- Skin of a child's bike saddle: it takes the rubbing of trousers and keeps rain off the foam.
- Datum: lowest point of the saddle board's underside.
- Cushion to be covered: egg-shaped, 95 mm behind to 77 mm ahead, 95 mm wide, 15.5 mm high in the middle. The top is hollow lengthwise (470 mm radius) and crowned across (300 mm). Edges are rounded 7.5 mm above and 2.5 mm below; the underside curves at 370 mm.
- The wooden board starts 6 mm inside the cushion's edge; there is only foam outside it.
- Post under the board: 18 mm wide, from 32 mm behind to 53 mm ahead.
- A thin panel will hide the underside from 3.5 mm inside the edge.
- 20,000 a year.

A cushion curved in two directions would wrinkle under a flat sheet, and a sewn cover has seams that let in rain. So the cover is one piece of PVC imitation leather, 0.8 mm thick, drawn hot over the cushion's shape. It comes off the tool with an open skirt, which is folded under after fitting.

The hem reaches 19 mm in from the cushion's edge. The first 6 mm lies on foam and holds little; the other 13 mm is glued to wood. It can't go much deeper, because at the nose it only just clears the post's front corners.

The hem's raw edge lies well inside the panel's outline, so it needs no trimming for looks. It does need notches to lie flat: turned 19 mm in, the edge shortens from 429 mm to 310 mm, and the spare 119 mm would bunch up under the panel. So the skirt has 18 V-shaped notches, one for about every 20° that the edge turns, each 7 mm wide at the raw edge and 15 mm deep. Together they take out 126 mm. The model shows the hem folded under, where the notches have closed to slits, drawn 0.4 mm wide. They end 4 mm inside the cushion's edge, so the panel hides them. Their last 2 mm lies over foam, though, where rain could creep in, so waterproof glue must fill the closed notches when the panel is glued on.

The model, in FreeCAD:

```python
"""Saddle cover."""

from math import cos, radians, sin

import FreeCAD as App
import Part
from FreeCAD import Vector

SADDLE_REAR, SADDLE_RADII, SADDLE_ANGLES = -95, (34, 135), (60, 123)  # plan
DISH_R, TOP_R, CROWN_R, CUSHION_H, CUSHION_EDGES = 370, 470, 300, 15.5, (7.5, 2.5)
BASE_T = 8
COVER_T = 0.8
HEM = 19
NOTCH_TURN, NOTCH_W, NOTCH_DEPTH = 20, 7, 15  # V-shaped, in the open skirt: one for about every 20° that the edge turns


def saddle_plan(grow=0):
    (rear, side), (a, b) = SADDLE_RADII, SADDLE_ANGLES
    nose = side + (rear - side) * sin(radians(a)) / sin(radians(b))
    x, y, angle, last = SADDLE_REAR + rear, 0, 180 - a, rear

    def on_arc(radius, degrees):
        t = radians(degrees)
        return Vector(x + (radius + grow) * cos(t), y + (radius + grow) * sin(t), -side)

    arcs = []
    for radius, sweep in (rear, 2 * a), (side, b - a), (nose, 360 - 2 * b), (side, b - a):
        # neighbouring arcs are tangent: their centres lie on one line through the joint
        x += (last - radius) * cos(radians(angle))
        y += (last - radius) * sin(radians(angle))
        arc = Part.Arc(on_arc(radius, angle), on_arc(radius, angle + sweep / 2), on_arc(radius, angle + sweep))
        arcs.append(arc.toShape())
        angle, last = angle + sweep, radius
    return Part.Face(Part.Wire(arcs))


def dished(plan, low, high):
    """The plan's part of a layer that follows the curve of the base, from low to high above its underside."""
    width = 2 * SADDLE_RADII[1]
    start, across = Vector(0, -SADDLE_RADII[1], DISH_R), Vector(0, 1, 0)
    layer = Part.makeCylinder(DISH_R - low, width, start, across).cut(
        Part.makeCylinder(DISH_R - high, width, start, across)
    )
    return layer.common(plan.extrude(Vector(0, 0, width)))


def cushion(grow=0):
    """Base and pad as one shape: hollow along the bike, crowned across it."""
    crown = Part.makeTorus(
        TOP_R + CROWN_R, CROWN_R + grow, Vector(0, 0, CUSHION_H + TOP_R), Vector(0, 1, 0)
    )
    body = dished(saddle_plan(grow), -grow, 2 * CUSHION_H).common(crown)
    top = next(f for f in body.Faces if isinstance(f.Surface, Part.Toroid))
    body = body.makeFillet(CUSHION_EDGES[0] + grow, top.Edges)
    bottom = min(body.Faces, key=lambda f: f.CenterOfMass.z)
    return body.makeFillet(CUSHION_EDGES[1] + grow, bottom.Edges)


cover = (
    cushion(COVER_T)
    .cut(cushion())
    .cut(dished(saddle_plan(-HEM), -BASE_T, BASE_T))
)

# Folded under, each notch closes to a slit, square to the raw edge
slit = NOTCH_W - HEM * radians(NOTCH_TURN)
for arc in saddle_plan(-HEM).Edges:
    count = round(arc.Length / arc.Curve.Radius / radians(NOTCH_TURN))
    for k in range(count):
        at = arc.getParameterByLength((k + 0.5) / count * arc.Length)
        middle, tangent = arc.valueAt(at), arc.tangentAt(at)
        along = tangent * (slit / 2)
        inward = Vector(0, 0, 1).cross(tangent) * NOTCH_DEPTH
        corners = [
            middle - along - inward,
            middle + along - inward,
            middle + along + inward,
            middle - along + inward,
        ]
        notch = Part.Face(Part.makePolygon(corners + corners[:1]))  # its inner half lies in the open middle
        cover = cover.cut(dished(notch, -BASE_T, BASE_T))

result = cover
Part.show(result)
```
